- Leads three motor phase wires out through a housing wall, guards them from its edges and keeps a pull away from their solder joints.
- The wires are 1.1 mm thick and lie side by side at 1.6 mm pitch. Their common plane is the datum.
- The wall is curved, from radius 18 to 20 mm.
- Its notch is 6.2 mm wide, with a floor 1.6 mm below the wires and corners of 0.5 mm radius. It is open toward a seam 3 mm above the wires, where the next housing section closes it with an edge from radius 19 to 20 mm, flat between 19.3 and 19.85 mm.
- The wires are already soldered inside when the housing closes.
- Outside, the wires run on in a braided sleeving, which a steel cable tie straps to the housing.
- Warm motor, up to about 130 °C, with some dust. 3,000 a year.

Since the wires are fixed at their inner ends, the grommet is threaded on them first and then slides sideways into the open notch. Silicone stands the heat and is soft enough to seal by squeeze. It is pressed in a mould.

Each wire has a hole of its own, 1.0 mm for 1.1 mm of insulation, so each is gripped singly. At 1.6 mm pitch, 0.6 mm of rubber remains between holes.

The body is 0.1 mm larger than the notch at both flanks and the floor. Its flat top stands 0.25 mm above the seam, so the next section presses it down as the housing closes.

A rim of 0.7 mm lies on each side of the wall, along the flanks and the floor. The rims keep the grommet in the wall in either direction, but a wire can still slip in its hole. Stretched from 1.0 to 1.1 mm, silicone with a modulus of about 2 MPa presses with some 0.13 MPa on 12 mm² of wire. At a friction value of 0.5 that holds about 0.8 N, and the squeeze of the closed notch adds a little. So the grommet alone does not keep a real pull away from the solder joints: the cable tie outside has to take it, and nobody may pull at the wires before it is on. The top has no rim, because the closing edge has to pass there.

CAD program (CadQuery, mm):

```python
"""Outlet grommet."""

import cadquery as cq

BODY_D = 40
BORE_D = 36
OUTLET_DEPTH, OUTLET_FLOOR, OUTLET_SIDE, OUTLET_ROUND = 3, 1.6, 1.5, 0.5  # from the wires to the seam, to the floor and to the flanks
WIRE_PITCH, GROMMET_BORE = 1.6, 1  # each 1.1 wire is gripped in a hole of its own
GROMMET_RIM, GROMMET_GRIP, GROMMET_SQUEEZE = 0.7, 0.1, 0.25
R_BODY = BODY_D / 2
R_BORE = BORE_D / 2


def outlet_width(wires):
    return (wires - 1) * WIRE_PITCH + 2 * OUTLET_SIDE


def outlet(wires, grow, top):
    """An outlet on +x with its wires at z = 0, open toward +z."""
    bottom = -(OUTLET_FLOOR + grow)
    return (
        cq.Workplane("YZ")
        .center(0, (top + bottom) / 2)
        .rect(outlet_width(wires) + 2 * grow, top - bottom)
        .extrude(BODY_D)
        .edges("|X")
        .edges("<Z")
        .fillet(OUTLET_ROUND + grow)
    )


def wire_seats(wires):
    return [(k - (wires - 1) / 2) * WIRE_PITCH for k in range(wires)]


wires = 3

top, reach = OUTLET_DEPTH + GROMMET_SQUEEZE, R_BODY + GROMMET_RIM
wall = cq.Workplane("XY").circle(R_BODY).circle(R_BORE).extrude(top, both=True)
envelope = cq.Workplane("XY").circle(reach).circle(R_BORE - GROMMET_RIM).extrude(top, both=True)
bores = (
    cq.Workplane("YZ")
    .pushPoints([(y, 0) for y in wire_seats(wires)])
    .circle(GROMMET_BORE / 2)
    .extrude(BODY_D)
)

grommet = (
    outlet(wires, GROMMET_RIM, top)
    .cut(wall)
    .union(outlet(wires, GROMMET_GRIP, top))
    .intersect(envelope, clean=True)
    .cut(bores)
)

result = grommet
```
